Six leaning legs move a platform. Each stands on a universal joint, and this part holds the joint's seat at the right height and angle above a flat steel plinth.

Datum: where the leg's axis, in mid position, meets the plinth's top. The axis leans 36.1° from upright.
- The seat is a plate, 204 x 120 x 20 mm, square to the axis. Its underside lies 98.3 mm up the axis.
- M12 threads go through the seat, 85 mm either side of the axis along its length.
- The joint's centre is 173.3 mm up the axis.
- The leg pushes or pulls with up to 18 kN, and may swing 20° off the axis.
- It stands in a dry pit. Six are needed a year.

A stub of square box section, 100 x 100 x 8 mm in S355, is sawn square at the top and at 36.1° at the bottom. The saw sets the leg's lean, with no machining. On the axis it measures 98.3 mm; the short side is 62 mm and the long one 135.

Swung 20°, the leg puts 18 x sin 20° = 6.2 kN across the joint. On a lever of 173 mm that is 1.07 kN m, or 14 N/mm² of bending in the section. Strength is not the limit; a stiff, broad foot is what the platform gains.

100 mm leaves 10 mm of seat on each side for the weld. The M12 threads come out 29 mm clear of the box. A 7 mm hole in the short side vents the stub while it is welded shut.

The part in FreeCAD (millimetres):

```python
"""Pedestal. Its z runs up the leg's axis from the datum, so here the plinth's top is the slanting plane; the short side faces -x."""

from math import acos, cos, degrees, radians, sin, tan

import FreeCAD as App
import Part
from FreeCAD import Vector

RIGHT = Vector(1, 0, 0)
BOTH = (-1, 1)
VENT_D = 7


def polar(r, angle, z=0):
    return Vector(r * cos(radians(angle)), r * sin(radians(angle)), z)


LUG_H = 120
TABLE_T = 40
TABLE_Z = 1120
PLATFORM_T = 25
PLINTH_T = 30
FOOT_R, FOOT_SPREAD, FOOT_Z, HIP_R, HIP_SPREAD = 870, 10, 170, 480, 46
HIP_Z = TABLE_Z - TABLE_T - PLATFORM_T - LUG_H
LEGS = [(polar(FOOT_R, angle + i * FOOT_SPREAD, FOOT_Z), polar(HIP_R, angle + i * HIP_SPREAD, HIP_Z)) for angle in (270, 30, 150) for i in BOTH]
LEG_L = (LEGS[0][1] - LEGS[0][0]).Length
LEG_LEAN = degrees(acos((HIP_Z - FOOT_Z) / LEG_L))
PEDESTAL = (100, 100, 8, 16)
YOKE_H = 55
YOKE_SEAT_T = 20
PEDESTAL_L = (FOOT_Z - PLINTH_T) / cos(radians(LEG_LEAN)) - YOKE_H - YOKE_SEAT_T


def mitred_bar(width, height, r, length, mitres):
    """A solid bar from z = 0 up, with rounded corners and mitred ends."""
    x, y = width / 2, height / 2
    bottom, top = (tan(radians(mitre)) for mitre in mitres)
    side = Part.makePolygon([
        Vector(-x, -y, -x * bottom),
        Vector(x, -y, x * bottom),
        Vector(x, -y, length + x * top),
        Vector(-x, -y, length - x * top),
        Vector(-x, -y, -x * bottom),
    ])
    bar = Part.Face(side).extrude(Vector(0, height, 0))
    corners = [e for e in bar.Edges if e.BoundBox.XLength + e.BoundBox.YLength < 0.01]
    return bar.makeFillet(r, corners)


def hollow_section(section, length, mitres=(0, 0), vent=True):
    """A box section (width, height, wall, corner radius) from z = 0 up, with mitred ends and a vent for welding."""
    width, height, wall, r = section
    outer = mitred_bar(width, height, r, length, mitres)
    inner = mitred_bar(width - 2 * wall, height - 2 * wall, r - wall, length, mitres)
    tube = outer.cut(inner)
    if vent:
        tube = tube.cut(Part.makeCylinder(VENT_D / 2, wall, Vector(-width / 2, 0, length / 2), RIGHT))
    return tube


result = hollow_section(PEDESTAL, PEDESTAL_L, (-LEG_LEAN, 0))
Part.show(result)
```
